The rubber-band turret of a kit car has two side plates at its front and two at its rear. One part has to serve all four places: 20,000 a year.

Positions in mm from the plate's corner hole, x along the barrel, y up:
- Front: cross axles (4.75 mm across) at (0, 0) and (0, 8); snap pins into the barrel at (16, 0) and (32, 0).
- Rear: the turret's pivot pin at (0, 0), a snap pin at (0, 8), the release gear's turning cross axle at (0, 16); snap pins into the barrel at (16, 0) and (32, 0).

Pins suit 4.9 mm holes, with 5.75 mm collars that sink 0.75 mm. Through the plate, 8.2 mm is free between the barrel and the pivot's eye.

With all bands loaded, a front plate takes 25 N along x at (0, 8), and a rear plate 15 N at (0, 16). Left and right plates are mirrored in place, so both faces must work alike.

Overlaying the front and rear positions gives an L: three holes along the barrel and three up, sharing the corner. Two spare holes, at (8, 0) and (24, 0), keep the long leg on the kit's 8 mm grid and make its row five. Every hole is a plain pin hole. A 4.75 mm cross axle can turn in it with 0.15 mm of play, so the hole at (0, 8) takes an axle at the front and a snap pin at the rear.

The plate is symmetrical about its mid-plane, which lets one mould serve left and right. It is 7.9 mm thick, injection moulded in ABS. Both faces are sunk 0.85 mm for pin collars and cored between the holes to a 1.5 mm web.

The load bends the short leg. At the rear that is 15 N × 16 mm = 240 N·mm, and at the front 25 N × 8 mm = 200. The 7.8 mm wide section has a modulus of about 54 mm³, so stress stays under 5 MPa. That is low enough for bands left on for hours.

CAD program (CadQuery, mm):

```python
"""Cheek beam. L beam 3 by 5, its corner at the origin."""

import math
import cadquery as cq

GRID = 8
THICK, WIDE = 7.9, 7.8  # a beam, along and across its holes; the width leaves a rim that ABS fills
HOLE = 4.9
SINK = 0.85
RECESS, POCKET, TUBE_D, WEB = 5.9, 5.6, 6.9, 1.5  # a beam's sunk faces, and the pockets between its holes
DRAFT, FULL_DRAFT = 0.6, 1.2


def outline(plane, width):
    """The L of that width along both legs, with round ends, drawn on a workplane."""
    r = width / 2
    return (
        plane.moveTo(0, -r)
        .lineTo(long[-1][0], -r)
        .tangentArcPoint((0, width))
        .lineTo(r, r)
        .lineTo(r, short[-1][1])
        .tangentArcPoint((-width, 0))
        .lineTo(-r, 0)
        .tangentArcPoint((r, -r))
        .close()
    )


def trench(width, top, depth):
    """An L of that width at its top, narrowing downwards by the full draft."""
    floor = width - 2 * depth * math.tan(math.radians(FULL_DRAFT))
    upper = outline(cq.Workplane("XY").workplane(offset=top), width)
    return outline(upper.workplane(offset=-depth), floor).loft(ruled=True)


def row(count, start=(0, 0), way=(1, 0)):
    return [(start[0] + k * GRID * way[0], start[1] + k * GRID * way[1]) for k in range(count)]


long, short = row(5), row(3, way=(0, 1))
holes = long + short[1:]

# pockets between the tubes around the holes
sunk = THICK / 2 - SINK
depth = sunk - WEB / 2
tubes = (
    cq.Workplane("XY")
    .workplane(offset=sunk)
    .pushPoints(holes)
    .circle(TUBE_D / 2)
    .extrude(-depth, taper=-FULL_DRAFT)
)
pockets = trench(POCKET, sunk, depth).cut(tubes)

bores = cq.Workplane("XY").pushPoints(holes).circle(HOLE / 2).extrude(THICK / 2, taper=-DRAFT)

# the upper half, parted at z = 0
half = (
    outline(cq.Workplane("XY"), WIDE)
    .extrude(THICK / 2, taper=DRAFT)
    .cut(trench(RECESS, THICK / 2, SINK))
    .cut(pockets)
    .cut(bores)
)

result = half.union(half.mirror("XY"))
```
